This is the lower hull of a four-wheeled toy tank, 100,000 a year. Positions are x, y and height from the ground under its middle, y to the rear. The body sits on its rim at height 38 and is held by six 2.3 mm screws from below at (±33, -108), (±61, 0) and (±20, 102), into bosses ending at height 61. Two gear cases, with axles at y = ±82 and height 44, rest on supports at (±15, ±68), height 42.4. A circuit board lies at height 59 with holes at (±24, -99) and (±24, -31). A 28 mm speaker sits at (39, 3), and a slide switch with ears 19 mm apart at (-36.8, 0). A battery 18.4 mm thick and 54 mm long, with a 10.2 x 20 mm plug beside it, comes out downwards behind a door that needs a tool. A child may press on the body with 110 N. Water drips in from above.

Everything stands on this piece, so it is one ABS tub moulded in a plain two-plate mould, with every post and hole pointing up or down. Walls are 1.5 mm and the floor lies 25 mm above the ground.

The body's screws sit in deep wells that rise to meet its bosses. Posts 4.4 mm across carry the gear cases and the board, and cross ribs steady each case from below. When a child presses down, the body's sides bear on the axle bearings, so the posts and their screws don't carry the load alone.

The battery bay is a box standing up into the hull, 34.4 x 55.4 mm at its mouth, with a rib that keeps the round pack from rolling onto the plug. The door lies in a 1.5 mm recess, hooks into two windows in the bay's side, and its screw enters a brass insert. The lead passes up through a window in the bay's roof, whose raised kerb keeps drips out. The two hook windows each cut 2 mm into the roof's edge over a length of 7.6 mm, and without a kerb water on the roof would run through them onto the battery. So each has a kerb round its cut, out to the roof's edge and 0.7 mm high like the lead's. Six 2.5 mm holes drain the floor.

CAD program (build123d, mm):

```python
"""Chassis."""

from functools import cache
from math import cos, dist, radians, sin, tan
from build123d import *

WALL = 1.5
DRAFT = 1.0
PIN_DRAFT = 0.6
SCREW_D, SCREW_L, SHORT_SCREW_L, PILOT, CLEAR = 2.3, 8, 6, 1.8, 2.6  # cross-head screws for plastics
BOSS_D, WELL_D, WELL_OUT, SEAT = 4.4, 5.0, 7.4, 1.8  # boss, well for the head, and the floor under the head
CAPTIVE_D = 2.5
CAPTIVE_L = 10
INSERT_D = 3.5
INSERT_L = 4
WHEELBASE = 164
WHEEL_R = 44
MODULE = 0.5
PINION_Z, WHEEL_Z, OUTPUT_Z = 12, 36, 38
STAGE = MODULE * (PINION_Z + WHEEL_Z) / 2
LAST_STAGE = MODULE * (PINION_Z + OUTPUT_Z) / 2
CASE_HIGH = 10.3
CASE_WALL = 1.2
MOTOR_AT = LAST_STAGE + 2 * STAGE
CASE_SCREWS = [(-15, 14), (15, 14)]
SILL = 38
FLOOR = 25
BOSS_Z = 61
BUMPER = [(52.3, -122), (52.3, -130.4), (30.4, -141.2)]
POD_X = 73
POD_END = 32
SILL_PITCH, SILL_PAD = 13.3, 10.2
DRAIN_D = 2.5
FLOOR_DRAINS = [(x, y) for x in (-8, 8) for y in (-36, 36, 62)]
HULL_SCREWS = [(s * x, y) for s in (-1, 1) for x, y in ((33, -108), (61, 0), (20, 102))]
BAY_X, BAY_Y, BAY_TOP, DOOR_T, DOOR_SCREW, DOOR_TABS, NAIL_NOTCH = 17, 27.5, 45.4, 1.5, (23.5, -19), (-14, 14), (16.5, -13.5, 22, -4.5)
PACK_D = 18.4
PACK_X = -7.2
PLUG_X = 10.5
TIE_POST = (13, -18.3)
TIE_D = 3.6
LEAD_Y = -21.1
KERB = 2.1
SPEAKER_AT = (39, 3)
SPEAKER_D = 28
SWITCH_AT = (-36.8, 0, FLOOR + 8)
SWITCH_EARS = 19
BOARD_AT = (0, -65, 59)
BOARD_HOLES = (48, 68)
CUT, KEEP, OVER = Mode.SUBTRACT, Mode.INTERSECT, Rot(180, 0, 0)
FRONT = Plane((0, 0, 0), (1, 0, 0), (0, -1, 0))  # sketch x and z, toward the nose


def polar(r, angle, about=(0, 0)):
    return (about[0] + r * cos(radians(angle)), about[1] + r * sin(radians(angle)))


def rect(x0, y0, x1, y1):
    return [(x0, y0), (x1, y0), (x1, y1), (x0, y1)]


def both_sides(points):
    """A half outline, and its mirror image in x."""
    return [*points, *((-x, y) for x, y in reversed(points) if x)]


def sided_y(points):
    """The same spots on a piece that is turned over about X."""
    return [(x, -y) for x, y in points]


def inset(points, by):
    """The outline with each edge moved inward; by is one distance, or one for each edge."""
    edges = list(zip(points, [*points[1:], points[0]]))
    way = 1 if sum(a[0] * b[1] - b[0] * a[1] for a, b in edges) > 0 else -1
    lines = []
    for (a, b), d in zip(edges, by if isinstance(by, list) else [by] * len(edges)):
        nx, ny = way * (a[1] - b[1]) / dist(a, b), way * (b[0] - a[0]) / dist(a, b)
        lines.append((nx, ny, nx * a[0] + ny * a[1] + d))
    return [((c * e - b * f) / (a * e - b * d), (a * f - c * d) / (a * e - b * d)) for (a, b, c), (d, e, f) in zip([lines[-1], *lines], lines)]


def lean(height, draft=DRAFT):
    return height * tan(radians(draft))


def ruled(*rings, on=Plane.XY, mode=Mode.ADD):
    """A ruled loft through polygons, whose flat sides stay planes."""
    rings = [[Vector(*p) for p in ring] for ring in rings]
    faces = [Face(Wire.make_polygon(ring)) for ring in (rings[0], rings[-1])]
    for low, high in zip(rings, rings[1:]):
        for a, b, c, d in zip(low, [*low[1:], low[0]], [*high[1:], high[0]], high):
            flat = abs((b - a).cross(d - a).normalized().dot(c - a)) < 1e-7
            faces.append(Face(Wire.make_polygon([a, b, c, d])) if flat else Face.make_surface_from_curves(Edge.make_line(a, b), Edge.make_line(d, c)))
    add(on.location * Solid(Shell(faces)).fix(), mode=mode)


def at_height(points, z):
    return [(x, y, z) for x, y in points]


def block(points, z0, z1, draft=DRAFT, on=Plane.XY, mode=Mode.ADD):
    """Extrudes an outline from z0 to z1; it narrows on the way by the draft."""
    ruled(at_height(points, z0), at_height(inset(points, lean(abs(z1 - z0), draft)), z1), on=on, mode=mode)


def pad(sketch, z0, z1, draft=0, on=Plane.XY, mode=Mode.ADD):
    """The same for a sketch with curves."""
    solids = [extrude(face, abs(z1 - z0), dir=(0, 0, 1), taper=draft, mode=Mode.PRIVATE).solid() for face in sketch.faces()]
    add([on.location * Pos(0, 0, z0) * (s if (s.center().Z > 0) == (z1 > z0) else s.mirror(Plane.XY)) for s in solids], mode=mode)


def turned(profile, at=(0, 0), on=Plane.XY, mode=Mode.ADD):
    """Revolves a profile of (radius, z) about an axis along z."""
    face = Face(Wire.make_polygon([(r, 0, z) for r, z in profile]))
    add(on.location * Pos(*at) * Solid.revolve(face, 360, Axis.Z), mode=mode)


def post(d, z0, z1, at=(0, 0), draft=PIN_DRAFT, on=Plane.XY, mode=Mode.ADD):
    """A round boss or pocket from its root at z0 to its tip at z1, where it is d across."""
    turned([(0, z0), (d / 2 + lean(abs(z1 - z0), draft), z0), (d / 2, z1), (0, z1)], at, on, mode)


def hole(d, z0, z1, at=(0, 0), on=Plane.XY):
    post(d, z0, z1, at, 0, on, CUT)


def pilot(z, way, at=(0, 0), deep=SCREW_L, on=Plane.XY):
    """The hole in which a screw cuts its thread, with a lead-in at its mouth z."""
    turned([(0, z), (SCREW_D / 2 + 0.1, z), (PILOT / 2 + 0.03, z + way * 0.4), (PILOT / 2 + 0.03 - lean(deep, PIN_DRAFT), z + way * deep), (0, z + way * deep)], at, on, CUT)


def insert_seat(z, at):
    """For a door's screw whose head bears at z: room for its thread to drop clear, and over that the shoulder onto which it draws its insert."""
    r, top = INSERT_D / 2 - 0.04, z + CAPTIVE_L
    turned([(0, z), (CAPTIVE_D / 2 + 0.2, z), (CAPTIVE_D / 2 + 0.15, top - INSERT_L), (r, top - INSERT_L), (r, top - 0.3), (r + 0.3, top), (0, top)], at, mode=CUT)


def screw_posts(spots, root, well):
    """Posts from root to the seam at z = 0. One half has wells for the heads; the other's bosses reach into them."""
    with Locations(*spots):
        post(WELL_OUT, root, 0) if well else post(BOSS_D, root, -1)


def screw_holes(spots, root, well, play=0.1):
    with Locations(*spots):
        if well:
            seat, clear = BOSS_D / 2 + play, CLEAR / 2 + play - 0.1
            turned([(0, 0), (seat + 0.05, 0), (seat, 1), (clear, 1), (clear, 1 + SEAT), (WELL_D / 2, 1 + SEAT), (WELL_D / 2 + lean(root, PIN_DRAFT), root), (0, root)], mode=CUT)
        else:
            pilot(-1, 1, deep=SCREW_L - 1)


def rounded(points, r):
    with BuildSketch() as s:
        Polygon(*points)
        fillet(s.vertices(), r)
    return s.sketch


def switch_seat(floor):
    """About the slide switch's plate, its length along X: a tower that is hollow from below, and two bosses."""
    block(rect(-7.8, -5.4, 7.8, 5.4), floor + 0.8, 0)
    with Locations((-SWITCH_EARS / 2, 0), (SWITCH_EARS / 2, 0)):
        post(BOSS_D, floor + 0.8, 0)


def switch_holes(floor):
    block(rect(-6.2, -4.1, 6.2, 4.1), floor - 2, -1.3, mode=CUT)
    block(rect(-3.3, -1.8, 3.3, 1.8), -2, 1, 0, mode=CUT)
    for way in (-1, 1):
        pilot(0, -1, (way * SWITCH_EARS / 2, 0), SHORT_SCREW_L + 0.2)


WELL_TOPS = Pos(0, 0, BOSS_Z + 1) * OVER
SWITCH = Pos(SWITCH_AT) * Rot(0, 0, 90)
GEAR_CASES = [Pos(0, end * WHEELBASE / 2, WHEEL_R) * Rot(0, 0, 90 + 90 * end) for end in (-1, 1)]
CASE_SPOTS = [tuple((case * Pos(*spot)).position)[:2] for case in GEAR_CASES for spot in CASE_SCREWS]
BOARD_SCREWS = [(BOARD_AT[0] + a * BOARD_HOLES[0] / 2, BOARD_AT[1] + b * BOARD_HOLES[1] / 2) for a in (-1, 1) for b in (-1, 1)]


def sill(skin):
    with BuildPart() as p:
        with BuildSketch(FRONT) as s:
            Polygon(*inset(rect(-POD_X - 0.2, FLOOR + 0.05, POD_X + 0.2, SILL + 30), skin))
            Polygon(*inset([(-POD_X + 1, FLOOR - 5), (POD_X - 1, FLOOR - 5), (POD_X, SILL), (POD_X + 1, SILL + 20), (-POD_X - 1, SILL + 20), (-POD_X, SILL)], skin), mode=KEEP)
            fillet(s.vertices().sort_by(Axis.Y)[:2], 12.5 - skin)
        extrude(amount=POD_END + 2, both=True)
    return p.part


@cache
def tub(skin=0):
    """The chassis's outer shape, or with skin the room that far inside it."""
    rim = both_sides([BUMPER[2], (51.6, -130.6), (52.1, -96), (52.3, -20), (48.8, 20), (48.8, 112), (30, 116)])
    floor = both_sides([(22, -119), (34, -110), (44, -96), (44.2, -20), (44, 20), (44, 101), (27, 105)])
    with BuildPart() as p:
        add(sill(1.1 + skin))
        block(inset(rect(-80, -POD_END, 80, POD_END), skin), SILL, FLOOR, 2, mode=KEEP)
        slopes = [skin * k for k in (1.9, *[1.3] * 11, 1.9, 2)]
        ruled(at_height(inset(floor, [k * 0.35 for k in slopes]), FLOOR + skin), at_height(inset(rim, slopes), SILL))
    return p.part


def door_outline(play):
    with BuildSketch() as s:
        RectangleRounded(2 * (BAY_X + 2 - play), 2 * (BAY_Y + 2 - play), 1.5)
        with Locations((DOOR_SCREW[0] - 3, DOOR_SCREW[1])):
            SlotOverall(14 - 2 * play, 8 - 2 * play)
    return s.sketch


def battery_bay(grow=0):
    block(inset(rect(-BAY_X - 0.2, -BAY_Y - 0.2, BAY_X + 0.2, BAY_Y + 0.2), -grow), FLOOR + grow, BAY_TOP + grow, mode=Mode.ADD if grow else CUT)


def grille_holes():
    return [polar(r, 360 * k / n, SPEAKER_AT) for r, n in ((0, 1), (3.6, 6), (7.2, 12), (10.8, 16)) for k in range(n)]


@cache
def make_chassis():
    with BuildPart() as pads:
        with GridLocations(0, SILL_PITCH, 1, 5):
            for side in (-1, 1):
                block(rect(side * 56, -SILL_PAD / 2, side * 80, SILL_PAD / 2), SILL, FLOOR, 2)
        add(sill(0), mode=KEEP)
    with BuildPart() as wells:
        with Locations(WELL_TOPS):
            screw_posts(sided_y(HULL_SCREWS), BOSS_Z - FLOOR, True)
        add(Pos(0, 0, SILL) * Box(200, 300, 60, align=(Align.CENTER, Align.CENTER, Align.MAX), mode=Mode.PRIVATE) - tub(WALL / 2), mode=CUT)
    inner = FLOOR + WALL
    with BuildPart() as p:
        add([tub(), pads.part])
        add(tub(WALL), mode=CUT)
        add(wells.part)
        # battery bay, with a ledge for the door, a notch for a nail and a rib beside the pack; drains
        battery_bay(1.4)
        block(rect(-BAY_X - 3.6, -BAY_Y - 3.6, BAY_X + 3.6, BAY_Y + 3.6), inner - 0.5, FLOOR + 3)
        post(10.6, inner - 0.5, FLOOR + 3, DOOR_SCREW)
        post(INSERT_D + 3.5, inner, FLOOR + CAPTIVE_L, DOOR_SCREW)
        block(inset(rect(*NAIL_NOTCH), -1.3), inner - 0.5, FLOOR + DOOR_T + 2.2)
        battery_bay()
        pad(door_outline(0), FLOOR - 1, FLOOR + DOOR_T, mode=CUT)
        block(rect(*NAIL_NOTCH), FLOOR - 1, FLOOR + DOOR_T + 0.9, 3, mode=CUT)
        insert_seat(FLOOR, DOOR_SCREW)
        with Locations(*FLOOR_DRAINS):
            hole(DRAIN_D, FLOOR - 1, inner + 1)
        block(rect(PACK_X + PACK_D / 2 + 0.2, -BAY_Y - 0.6, PACK_X + PACK_D / 2 + 1.6, 10), BAY_TOP, BAY_TOP - 12, PIN_DRAFT)
        with Locations(*[(-BAY_X, y) for y in DOOR_TABS]):
            block(rect(-1.2, -5.2, 2.2, 5.2), BAY_TOP + 1, BAY_TOP + KERB)  # a kerb round the hook's window, out to the roof's edge
            block(rect(-3, -3.8, 0.8, 3.8), BAY_TOP + 3, FLOOR + 3, mode=CUT)
        # the plug passes this window, whose kerb keeps drips out, and its lead is tied to the post
        window = rect(PLUG_X - 5.7, LEAD_Y - 5.5, PLUG_X + 5.7, LEAD_Y + 0.8)
        block(inset(window, -1.4), BAY_TOP + 1, BAY_TOP + KERB)
        pad(rounded(window, 1), BAY_TOP - 1, BAY_TOP + 3, mode=CUT)
        post(TIE_D - 0.1, BAY_TOP + 1.3, BAY_TOP + KERB + 4.2, TIE_POST)
        hole(1.4, BAY_TOP + KERB, BAY_TOP + KERB + 5, TIE_POST)
        # posts and ribs under the gear cases, posts for the board
        for spots, z in ((CASE_SPOTS, WHEEL_R - 1.6), (BOARD_SCREWS, BOARD_AT[2])):
            with Locations(*spots):
                post(BOSS_D, inner - 0.5, z)
                pilot(z, -1, deep=14)
        with Locations(*GEAR_CASES):
            for y in (-8, MOTOR_AT + 3):
                block(rect(-38, y - 0.6, 38, y + 0.6), inner - 0.5 - WHEEL_R, -CASE_HIGH - CASE_WALL)
        # speaker seat and grille, switch seat
        r = SPEAKER_D / 2 + 0.1
        turned([(r - 1.3, inner - 0.2), (r + 1.3, inner - 0.2), (r + 1.2, inner + 3.8), (r + 0.05, inner + 3.8), (r, inner + 1.4), (r - 1.2, inner + 1.4)], SPEAKER_AT)
        with Locations(*grille_holes()):
            hole(1.8, FLOOR - 1, inner + 2)
        with Locations(SWITCH):
            switch_seat(FLOOR - SWITCH_AT[2])
            switch_holes(FLOOR - SWITCH_AT[2])
        with Locations(WELL_TOPS):
            screw_holes(sided_y(HULL_SCREWS), BOSS_Z - FLOOR + 2, True, 0.25)
    return p.part


result = make_chassis()
```
